In a rescue lifebuoy's water-jet pod, this part takes 17 L/s from the impeller, removes its swirl and speeds it up toward the outlet. Count z forward from the pod's tail. The four-bladed impeller's 34 mm hub ends at z 68; the pump duct ends at z 66, with an 86.5 mm bore, 91.5 mm outside, and four screw bosses on a 118 mm circle at 0, 90, 180 and 270 degrees. A 76 x 3 mm outlet guard lies at z 3 to 6 and must be centred and kept from turning. Five slots through it, 4.6 mm wide, run from its 64 mm opening out to a 34.8 mm radius, every 72 degrees from -90 degrees. The surrounding shell is 134 mm inside at z 63, widening to 135 mm at z 73. Its four 3.5 mm tail screws arrive at z 23 on the same circle, at 45 degrees, and one small radial screw at z 69, -80 degrees. A 400 N side blow on the shell passes through. Salt water; 1,200 a year.

Vanes, cone and screw bosses in one piece call for injection moulding; glass-filled polypropylene is stiff and takes up almost no water.

The bore narrows from 86 to 64 mm, which brings 17 L/s to 5.3 m/s ahead of the guard. Seven straight vanes stop the swirl; seven shares no factor with the impeller's four blades, so the blades do not all pass a vane at once. The vanes carry a hollow tail cone that continues the 34 mm hub.

The mould's halves meet on a cone from the hub's front edge to the throat. Each vane is thickest there, 3.2 mm, and thins both ways for draft.

A flange fits the shell with 0.15 mm of play and takes side load. A 3 mm high collar centres the duct. Four bosses reach back to z 23 for the tail screws, and five small keys drop 2 mm into the guard. The pilot for the radial screw is drilled afterwards.

CAD program (build123d, mm):

```python
"""Nozzle."""

import math
from functools import cache
from build123d import *

POD_L = 272
POD_RIM_D = 160
POD_TAIL_D = 134
POD_WALL = 3
POD_TAPER = math.degrees(math.atan((POD_RIM_D - POD_TAIL_D) / 2 / POD_L))
FLUTE_L = 20
TAIL_PCD = 118
KEEPER_Z = 69
KEEPER_ANGLE = -80
KEEPER_PILOT = 1.75
KEEPER_DEPTH = 13
POD_PLAY = 0.15
DUCT_PLAY = 0.3
HUB_D = 34
DUCT_BORE, DUCT_WALL, DUCT_Z0, DUCT_Z1, BELL_R = 86, 3, 66, 100, 12
KNEE_Z = DUCT_Z1 - BELL_R
NOZZLE_D, THROAT_Z, SKIRT_Z, VANES = 64, 16, 73, 7
GUARD_T = 3
SPOKES = 5
GUARD_KEY = (4, 2)
BOSS_D = 8.5
TAIL_CLEAR = 3.9
TAIL_PILOT = (2.9, 11)
DRAFT = 0.6
UP = (Align.CENTER, Align.CENTER, Align.MIN)


def pod_r(z):
    """Outside radius of the pod shell."""
    return (POD_TAIL_D + (POD_RIM_D - POD_TAIL_D) * z / POD_L) / 2


def lean(height, angle=DRAFT):
    return height * math.tan(math.radians(angle))


def ring_of(pcd, count, start=0):
    return [Vector(pcd / 2, 0).rotate(Axis.Z, start + 360 * k / count) for k in range(count)]


def on_pod(angle, z, depth=0):
    """A place on the pod's cone, with z pointing out of it."""
    return Rot(0, 0, angle) * Pos(pod_r(z), 0, z) * Rot(0, 90 + POD_TAPER, 0) * Pos(0, 0, -depth)


def profile(*points):
    """A closed half section (radius, z) to revolve."""
    return Face(Wire.make_polygon([(r, 0, z) for r, z in points]))


TAIL_HOLES, DUCT_HOLES = ring_of(TAIL_PCD, 4, 45), ring_of(TAIL_PCD, 4)


def stator_vane():
    """Thickest on the line from the hub's front edge to the throat, where the mould parts."""
    def parting(r):
        return DUCT_Z0 + (THROAT_Z - DUCT_Z0) * (2 * r - HUB_D) / (NOZZLE_D - HUB_D)

    with BuildPart() as vane:
        for r in (4, 46):
            with BuildSketch(Plane.YZ.offset(r)), Locations((0, parting(r))):
                Polygon((1.6, 0), (0, 160), (-1.6, 0), (0, -160), align=None)
        loft()
        extrude(profile((16, DUCT_Z0), (13.3, 50), (5.4, 36), (7, 36), (NOZZLE_D / 2, THROAT_Z), (NOZZLE_D / 2 + 1.5, THROAT_Z),
                        (DUCT_BORE / 2 + 1, 56), (DUCT_BORE / 2 + 1, DUCT_Z0)), amount=2, both=True, mode=Mode.INTERSECT)
    return vane.part


def boss_core(length):
    """The pilot of a thread-forming screw, and the pin that cores the rest of its boss from the other end."""
    (d, depth), wide = TAIL_PILOT, TAIL_CLEAR / 2
    with BuildPart() as core:
        revolve(profile((0, 0), (d / 2 + 0.5, 0), (d / 2, 0.5), (d / 2, depth), (wide, depth), (wide + lean(length - depth), length), (0, length)), Axis.Z)
    return core.part


@cache
def nozzle_moulding():
    """Converging nozzle with stator vanes and a hollow tail cone"""
    exit_z, bore, throat, under = POD_WALL + GUARD_T, DUCT_BORE / 2, NOZZLE_D / 2, DUCT_Z0 - DUCT_WALL
    foot, lip, vane = FLUTE_L + POD_WALL, bore + DUCT_WALL - lean(KNEE_Z - DUCT_Z0) + DUCT_PLAY, stator_vane()
    skirt0, skirt1 = (pod_r(z) - POD_WALL - POD_PLAY for z in (under, SKIRT_Z))
    core = boss_core(DUCT_Z0 - foot)
    with BuildPart() as leg:
        with BuildSketch(Plane.XY.offset(foot)), Locations((TAIL_PCD / 2, 0)):
            Circle(BOSS_D / 2)
        extrude(amount=under - foot + 1, taper=-DRAFT)
        with BuildPart() as rib:
            with BuildSketch(Plane.XY.offset(foot + 2)), Locations((45, 0)):
                Rectangle(22, 1.4)
            extrude(amount=under - foot - 1, taper=-DRAFT)
            revolve(profile((0, THROAT_Z), (throat + 1.5, THROAT_Z), (bore + 1.5, 56), (bore + 1.5, DUCT_Z0), (0, DUCT_Z0)), Axis.Z, mode=Mode.SUBTRACT)
    with BuildPart() as nozzle:
        revolve(profile((throat + 0.15, exit_z), (throat + 2.7, exit_z), (throat + 2.9, THROAT_Z), (bore + 2.7, 56), (bore + 2.9, under), (skirt0, under), (skirt1, SKIRT_Z),
                        (skirt1 - 3, SKIRT_Z), (skirt0 - 3.2, DUCT_Z0), (lip + 2, DUCT_Z0), (lip + 1.9, DUCT_Z0 + 3), (lip + 0.5, DUCT_Z0 + 3), (lip, DUCT_Z0 + 2), (lip, DUCT_Z0),
                        (bore + lean(KNEE_Z - DUCT_Z0), DUCT_Z0), (bore - 0.2, 56), (throat, THROAT_Z)), Axis.Z)
        revolve(profile((0, 27), (3.4, 27), (7, 36), (14.5, 50), (HUB_D / 2, DUCT_Z0), (14.5, DUCT_Z0), (12.1, 50.6), (4.6, 37), (1.4, 30), (0, 30)), Axis.Z)
        with PolarLocations(0, VANES, 10):
            add(vane)
        with PolarLocations(0, 4, 45):
            add(leg.part)
        with BuildSketch(Plane.XY.offset(DUCT_Z0)), PolarLocations(skirt0 - 5, 1, KEEPER_ANGLE):
            RectangleRounded(7, 5, 1)  # boss for the keeper screw
        extrude(amount=SKIRT_Z - DUCT_Z0, taper=1)
        with BuildSketch(Plane.XY.offset(exit_z)), PolarLocations(throat + 1.4, SPOKES, -90):
            Rectangle(*GUARD_KEY[::-1])  # they centre the guard and keep it from turning
        extrude(amount=1 - GUARD_T, taper=1)
        with Locations((0, 0, foot)), Locations(*TAIL_HOLES):
            add(core, mode=Mode.SUBTRACT)
        with Locations((0, 0, under)), Locations(*DUCT_HOLES):
            Cylinder(TAIL_CLEAR / 2, DUCT_WALL, align=UP, mode=Mode.SUBTRACT)
    return nozzle.part


moulding = nozzle_moulding()
with BuildPart() as nozzle:
    add(moulding)
    with Locations(on_pod(KEEPER_ANGLE, KEEPER_Z)):
        Hole(KEEPER_PILOT / 2, KEEPER_DEPTH)

result = nozzle.part
```
